Please design the anchor inside the cloth for the first and last clip of each air bellows on a therapy glove. These clips are pushed from one side only: 19 N, parallel to the cloth and 14 mm above its outer face, away from the bellows; under vacuum 6 N pulls them back. The wearer's skin is underneath, behind a soft lining, so that tilt must not become a sharp spot.

Measure from the clip's sole, which lies on the cloth, and the centre of its socket. The cloth is 2 mm neoprene with a slot 11 mm across the finger and 3.6 mm along it. The socket is 9.1 mm across, 3.7 mm along and 5.3 mm deep, with catch sills 2.95 mm up, in windows 3.9 to 5.3 mm either side of centre. The clip is pushed on from outside, once. Toward the bellows, the next clip's fixing begins 10 mm away. A glove takes ten; plan for 200,000 a year.

The one-sided push decides everything. At the plate, 1.6 mm below the sole, it makes 19 × 15.6 = 296 N mm.

The post stays solid. Its middle is 3.6 × 4.8 mm, with a section modulus of 10.4 mm³; alone it would see 28 N/mm². Acetal yields at about 65, is springy enough for the two barbed prongs and moulds well. A 0.8 mm fillet eases the long roots of the post.

The plate is 14 mm wide and 2.2 mm thick. It runs 10 mm from the centre on the side away from the bellows, where the tilt presses down, and only 6 mm on the other. The long toe spreads the load over the lining, and its corners and lower edge are well rounded. The plate squeezes the cloth by 0.4 mm. Windows through it let the mould's steel form the barbs from below, so the tool needs no slides.

CAD program (build123d, mm):

```python
"""End button. Under the inlet clip and the tip anchor: its long toe spreads the moment of the bellows' thrust."""

from build123d import *

DRAFT = 1
POST = (3.6, 9)
POST_DEPTH = 5
PRONG, PRONG_SLIT, PRONG_BARB, CATCH_AT = 1.1, 1, 0.45, 3
END_BUTTON = (-6, 10)
BUTTON_WIDTH = 14
END_THICK = 2.2
POST_FILLET = 0.8
BUTTON_SQUEEZE = 0.4
NEOPRENE = 2


def barb_windows(thick):
    """Through a button's plate, under each barb."""
    floor = BUTTON_SQUEEZE - NEOPRENE - thick
    with BuildPart() as windows:
        with Locations(*((0, side * (POST[1] + PRONG_SLIT) / 2, floor) for side in (1, -1))):
            Box(POST[0], PRONG_SLIT, CATCH_AT - floor, align=(Align.CENTER, Align.CENTER, Align.MIN))
    return windows.part


plate = END_BUTTON
corner = 5.5
thick = END_THICK

face, half = BUTTON_SQUEEZE - NEOPRENE, POST[1] / 2
with BuildPart() as button:
    with BuildSketch(Plane.YZ):
        Polygon((0, face), (half, face), (half, CATCH_AT), (half + PRONG_BARB, CATCH_AT), (half + PRONG_BARB, CATCH_AT + 0.4), (half - 0.4, POST_DEPTH), (0, POST_DEPTH), align=None)
        with Locations((half - PRONG - PRONG_SLIT / 2, 0)):
            Rectangle(PRONG_SLIT, 3 * POST_DEPTH, mode=Mode.SUBTRACT)
        mirror(about=Plane.YZ)
    extrude(amount=POST[0], both=True)
    with BuildSketch(Plane.XY.offset(face)):
        Rectangle(POST[0], BUTTON_WIDTH)
    extrude(amount=POST_DEPTH - face, taper=DRAFT / 2, mode=Mode.INTERSECT)
    with BuildSketch(Plane.XY.offset(face)):
        with Locations((sum(plate) / 2, 0)):
            RectangleRounded(plate[1] - plate[0], BUTTON_WIDTH, corner)
    extrude(amount=-thick, taper=DRAFT)
    fillet(button.faces().sort_by(Axis.Z)[0].edges(), 0.6 * thick)
    roots = button.edges().filter_by(Axis.Y).filter_by_position(Axis.Z, face - 0.01, face + 0.01)
    fillet(roots.filter_by_position(Axis.X, -POST[0], POST[0]), POST_FILLET)
    add(barb_windows(thick), mode=Mode.SUBTRACT)

result = button.part
```
